Flat carton blanks, 380 mm wide and 0.5 mm thick, slide from a magazine to a folding die. Design the track under each long edge of that path.

Along the path, measure from the die's centre. A blank is 260 long; it starts centred at 640 and ends centred at 0. Across, measure from the middle: the blank's edge is at 190, the die's tooling reaches out to 155, and the supports stand at 206, with M6 screws at -60, 60, 310, 470 and 730 along. A 30 mm wide edge guide lies on top, centred on those screws. An adjustable stop is held by one M5 at -154. The track is lined up with the die at assembly, by a millimetre or so. Somebody clearing a jam may lean on it with 100 N. Same part left and right, twelve a year.

The inner edge has to reach well under the blank but keep off the tooling. At 171 mm from the middle it carries 19 mm of board and clears the die by 16. The outer edge at 221 matches the edge guide, so the bar is 50 mm wide.

It runs from -175 to 800, 975 mm in all, so the blank is carried from magazine to stop without a joint to catch on.

I use 304 flat bar, 6 mm thick, sawn, drilled and polished. It needs no coating that the board could rub through. The worst place is the front end, 115 mm past its last support: 100 N there gives 11,500 / 246 = 47 MPa at the screw hole and about 0.6 mm of sag.

The five support holes are 9 mm for M6 screws, which lets the rail move about 1.5 mm each way before it is clamped under heavy washers. The stop's M5 is tapped straight into the bar. Turned over, the same rail serves the other side.

CAD program (CadQuery, mm):

```python
"""Blank rail, as it lies on the right. Origin: on the line of its screws, at mid-length and mid-thickness,
312.5 from the die's centre toward the magazine; the blank lies on its -x edge.
RAIL_Y and the other places along the path count from the frame's front, where the die's centre is at DIE_Y."""

import cadquery as cq

LOOSE = {5: 7, 6: 9, 8: 12}  # wide holes by thread size, under heavy washers; the rail uses the one for M6, to be lined up with the die
DIE_Y = 230
RAIL_W = 50
RAIL_T = 6
RAIL_Y = (55, 1030)
RAIL_POSTS_Y = (540, 700, 960)
RAIL_SPACERS_Y = (DIE_Y - 60, DIE_Y + 60)
EDGE_W = 30
STOP_HOLE_Y = 76


def mid(span):
    return sum(span) / 2


def size(span):
    return span[1] - span[0]


def rail_holes(span, ys):
    return [(0, y - mid(span)) for y in ys]


result = (
    cq.Workplane("XY", origin=(0, 0, -RAIL_T / 2))
    .moveTo((EDGE_W - RAIL_W) / 2, 0)
    .rect(RAIL_W, size(RAIL_Y))
    .pushPoints(rail_holes(RAIL_Y, RAIL_SPACERS_Y + RAIL_POSTS_Y))
    .circle(LOOSE[6] / 2)
    .pushPoints(rail_holes(RAIL_Y, [STOP_HOLE_Y]))
    .circle(5 / 2)
    .extrude(RAIL_T)
)
```
